- Spacer in a spring-applied holding brake, three to a brake, 9,000 a year.
- It stands between the magnet body's face and the fixed friction plate, clamped by an M6 screw through it.
- Between those faces lie the moving armature, 7.6 mm thick, and a lined disc of 7.7 mm. With the brake closed, 0.3 mm must remain between armature and magnet; 0.2 to 0.4 is allowed.
- The armature slides along the spacers in slots 10.6 mm wide, 67 mm from the shaft axis, and leans on them with 25 N m.
- The magnet's field passes close by.

The length is the part's real job: 0.3 + 7.6 + 7.7 = 15.6 mm. It is held within 0.03 mm, so most of the 0.1 mm allowed either way is left for armature and disc. Both ends are faced for this.

A magnetic sleeve would carry flux past the air gap and drag on the armature. Free-cutting stainless 303 hardly does, and turns quickly from bar.

The outside is 10 mm, which leaves 0.3 mm on each side in the armature's slots. The bore is 6.2 mm, close round the screw, so the sleeve can't sit far off centre.

If one sleeve takes all the torque, it feels 25 / 0.067 = 373 N. Its 1.9 mm wall, clamped by the screw, carries that easily. A 0.3 mm chamfer on each end helps the armature slide on.

The model, in CadQuery:

```python
"""Brake sleeve."""

import cadquery as cq

AIR_GAP = 0.3
ARMATURE_T = 7.6
DISC_T = 3.6
LINING_T = 2
FILM = 0.05   # adhesive film under each lining, cured in a press that closes on stops at the lined disc's thickness, within 0.02
LINED_T = DISC_T + 2 * (FILM + LINING_T)
SLEEVE_D = 10
SLEEVE_L = AIR_GAP + ARMATURE_T + LINED_T

SLEEVE_BORE = 6.2
SLEEVE_LEAD = 0.3

sleeve = (
    cq.Workplane("XY")
    .circle(SLEEVE_D / 2)
    .extrude(-SLEEVE_L)
    .faces("|Z")
    .edges()
    .chamfer(SLEEVE_LEAD)
    .faces(">Z")
    .workplane()
    .hole(SLEEVE_BORE)
)

result = sleeve
```
